Housing for the drive of a robotic vacuum's floor roller: motor, belt, layshaft, gear.

- Datum: roller axis, on the housing's inboard face.
- Roller bearing: 19 mm outside, 5 mm wide, from 4 mm inboard to 1 mm outboard.
- Layshaft: fixed 2 mm pin, 9.2 mm ahead and 9.2 mm above. Its largest wheel is 22 mm across.
- Motor: inboard, 39.8 mm ahead and 9.2 mm above; 10 mm boss, two M2.5 screws 16 mm apart. It must shift 0.4 mm each way to set the belt.
- Roller gear 20.7 mm over its tips. A cover closes the housing at 16.6 mm outboard.
- Two chassis bosses, 3 mm below the axis and 5.5 mm outboard, 57.5 mm ahead and 17.5 mm behind, for 2.2 mm screws from above.
- A switch pedestal stands 54.7 to 58.5 mm ahead, from 13 mm outboard, and rises past boss height.
- Peak roller torque 0.28 N m. Dust and hair.
- 60,000 a year.

At peak, the gear mesh pushes roller and layshaft apart from a tooth force of 0.28 N m / 10 mm = 28 N. Their 13 mm centre distance must hold, so I mould both seats in one piece of glass-filled nylon, PA6-GF30, with 2 mm walls.

The outline wraps the three axes closely. The bearing's seat is 18.9 mm for a press fit, in a boss that stands 4 mm inboard, with a shoulder behind it. The layshaft's pin is pressed into a blind seat.

The motor's boss hole and screw holes are slots with 0.4 mm each way, so the belt is set by sliding the motor and needs no tensioner. The front motor screw's 5 mm head reaches 10.5 mm from the motor's axis, and 10.9 mm at full shift. The floor's cove starts at 9.8 mm, where the head couldn't sit flat, and at full shift it would meet the wall. So a flat seat 5.4 mm wide runs out to 11.1 mm from that axis, with the wall hollowed above it up to the rim; 1.7 mm of wall stays. Two feet rest on the chassis bosses. Their screw slots run out to the inboard face, which lets them be formed along the draw, without slides. One foot is notched to clear the switch's pedestal. Three bosses take the cover's screws. The upper front one stands 0.8 mm out of the wall. Its side outside the wall narrows toward the inboard face by 0.6 degrees, as the wall does; if it widened that way, as it does inside the case, it would make an undercut of 0.16 mm in the mould.

CAD program (CadQuery, mm):

```python
"""Belt case. x points backward, y up and z outboard. The roller's axis is at (36, 20), and the inboard face at z = 0.

DRIVE_LUGS, DRIVE_LUG_Z and DROP_SWITCH are in the robot's axes instead: x outboard, with the inboard face at DRIVE_X, y backward and z up.
"""

import math
import cadquery as cq

DRAFT = 0.6  # degrees, on the faces along a pull, but for the seats, the bearing's opening and the motor's slots
SHUT_DRAFT = 3.5  # degrees, on an edge from which the halves of a mould shut on each other
SMALL_PILOT = 1.7
SMALL_BOSS = 5
LUG = 2
DROP_SWITCH = (98.6, -20.6, 43.8)
CASE_WALL = 2
GEAR_PIN = 2
PIN_FIT = 0.02
ROLLER = (36, 20)
DRIVE_X, DRIVE_DEPTH, DRIVE_LUGS, DRIVE_LUG_Z = 80, 16.6, [(85.5, -21.5), (85.5, 53.5)], 17
ROLLER_STAGE = (0.5, 12, 40)
BELT_C = 30.575
BELT_SET = 0.4  # the motor slides by this each way, to set the belt
DRIVE_BOSSES = [(11, 15.2), (11, 40.7), (46.5, 31.5)]


def polar(centre, r, degrees):
    return centre[0] + r * math.cos(math.radians(degrees)), centre[1] + r * math.sin(math.radians(degrees))


def bearing_of(a, b):
    return math.degrees(math.atan2(b[1] - a[1], b[0] - a[0]))


def centres(stage):
    return stage[0] * (stage[1] + stage[2]) / 2


def narrowing(length, draft=DRAFT):
    """What a drafted face moves in by, over a length of pull."""
    return abs(length) * math.tan(math.radians(draft))


LAYSHAFT = polar(ROLLER, centres(ROLLER_STAGE), 135)
ROLLER_MOTOR = (LAYSHAFT[0] - BELT_C, LAYSHAFT[1])
ROLLER_MOTOR_SCREWS = [polar(ROLLER_MOTOR, 8, way) for way in (0, 180)]  # face of a 385 motor: 2 x M2.5 on 16


def post(at, d, z0, z1):
    """A boss or core pin from its root at z0 to its free end at z1, where it is d across."""
    return cq.Solid.makeCone(d / 2 + narrowing(z1 - z0), d / 2, abs(z1 - z0), cq.Vector(*at, z0), cq.Vector(0, 0, math.copysign(1, z1 - z0)))


def turned(profile, at):
    """A profile of (r, z) points, revolved about the upright through at."""
    return cq.Workplane("XZ", origin=(*at, 0)).polyline(profile).close().revolve(360, (0, 0, 0), (0, 1, 0))


def seat(at, d, mouth, floor, lead=0.3):
    """A bore with a lead-in chamfer at its mouth."""
    way = math.copysign(lead, floor - mouth)
    return turned([(0, mouth), (d / 2 + lead, mouth), (d / 2, mouth + way), (d / 2, floor), (0, floor)], at)


def pilot(at, d, mouth, floor):
    """The cored hole of a thread-forming screw: d at its chamfered mouth, and tapered."""
    way = math.copysign(0.3, floor - mouth)
    return turned([(0, mouth), (d / 2 + 0.3, mouth), (d / 2, mouth + way), (d / 2 - narrowing(floor - mouth), floor), (0, floor)], at)


def band_round(circles, inset, z):
    """The outline at z of a band drawn round circles (centre, radius), taken anticlockwise."""
    rounds = [(centre, r - inset) for centre, r in circles]
    ways = [bearing_of(a, b) - math.degrees(math.acos((ra - rb) / math.dist(a, b))) for (a, ra), (b, rb) in zip(rounds, rounds[1:] + rounds[:1])]
    edges = []
    for k, (centre, r) in enumerate(rounds):
        onward, sweep = rounds[(k + 1) % len(rounds)], (ways[k] - ways[k - 1]) % 360
        edges.append(cq.Edge.makeThreePointArc(*(cq.Vector(*polar(centre, r, ways[k - 1] + sweep * f), z) for f in (0, 0.5, 1))))
        edges.append(cq.Edge.makeLine(cq.Vector(*polar(centre, r, ways[k]), z), cq.Vector(*polar(*onward, ways[k]), z)))
    return cq.Wire.assembleEdges(edges)


def drafted_band(circles, inset, z0, z1):
    """The band at z0, narrowing toward z1."""
    outlines = [band_round(circles, inset, z0), band_round(circles, inset + narrowing(z1 - z0), z1)]
    return cq.Workplane(obj=cq.Solid.makeLoft(outlines, True))


DRIVE_ROUNDS = [(ROLLER, 13), (LAYSHAFT, 13.8), (ROLLER_MOTOR, 13)]
LUG_MIDDLE = DRIVE_LUG_Z + LUG / 2


def belt_case_foot(lug, inward):
    """A foot with a slot for its screw."""
    x, y = lug
    x0, x1 = sorted((y - math.copysign(3.4, inward), y + inward))
    foot = (
        cq.Workplane("XY", origin=(0, 0, DRIVE_DEPTH))
        .moveTo((x0 + x1) / 2, LUG_MIDDLE)
        .rect(x1 - x0, LUG)
        .extrude(-DRIVE_DEPTH, taper=DRAFT)
    )
    depth = x - DRIVE_X + 1.2
    slot = cq.Workplane("XY").moveTo(y, LUG_MIDDLE).rect(2.4 + 2 * narrowing(depth), LUG + 2).extrude(depth, taper=DRAFT)
    return foot.cut(slot)


def pedestal_notch():
    """It clears the drop switch's pedestal."""
    x0, x1 = DROP_SWITCH[1] - 9, DROP_SWITCH[1] + 2.5
    return (
        cq.Workplane("XY", origin=(0, 0, DRIVE_DEPTH))
        .moveTo((x0 + x1) / 2, LUG_MIDDLE)
        .rect(x1 - x0 + 2 * narrowing(4.3, SHUT_DRAFT), LUG + 2)
        .extrude(-4.3, taper=SHUT_DRAFT)
    )


rim = DRIVE_DEPTH
case = drafted_band(DRIVE_ROUNDS, 0, rim, 0)

# Two of the cover's bosses stand out of the wall, and narrow toward the inboard face as it does
for at in DRIVE_BOSSES[1:]:
    case = case.union(post(at, SMALL_BOSS, rim, 0))
rib = (
    cq.Workplane("XY", origin=(*DRIVE_BOSSES[2], rim))
    .transformed(rotate=(0, 0, 215))
    .moveTo(2.5, 0)
    .rect(5, SMALL_BOSS - 0.4)
    .extrude(-rim, taper=DRAFT)
)
case = case.union(rib).union(post(ROLLER, 23, 0, -4)).union(post(LAYSHAFT, 4.4, 0, -0.7))

for lug, inward in zip(DRIVE_LUGS, (15, -8)):
    case = case.union(belt_case_foot(lug, inward))

hollow = drafted_band(DRIVE_ROUNDS, CASE_WALL, rim, CASE_WALL).edges("<Z").fillet(CASE_WALL / 2)
case = case.cut(pedestal_notch()).cut(hollow)
case = case.cut(post(polar(ROLLER_MOTOR, 8 + BELT_SET, 180), 5.4, rim, CASE_WALL))  # flat seat for the front motor screw's head, up to full shift

for at in DRIVE_BOSSES[:2]:
    case = case.union(post(at, SMALL_BOSS - 0.4, 1, rim))

case = (
    case.cut(seat(ROLLER, 18.9, -4, 1))
    .cut(cq.Workplane("XY", origin=(*ROLLER, 1)).circle(16 / 2).extrude(CASE_WALL - 1))
    .cut(cq.Workplane("XY").pushPoints([ROLLER_MOTOR]).slot2D(10.1 + 2 * BELT_SET, 10.1).extrude(CASE_WALL))
    .cut(cq.Workplane("XY").pushPoints(ROLLER_MOTOR_SCREWS).slot2D(2.8 + 2 * BELT_SET, 2.8).extrude(CASE_WALL))
    .cut(seat(LAYSHAFT, GEAR_PIN - PIN_FIT, CASE_WALL, -0.1, 0.2))
)
for at in DRIVE_BOSSES:
    case = case.cut(pilot(at, SMALL_PILOT, rim, rim - 6.5)).cut(post(at, 2, 0, rim - 8))

result = case
```
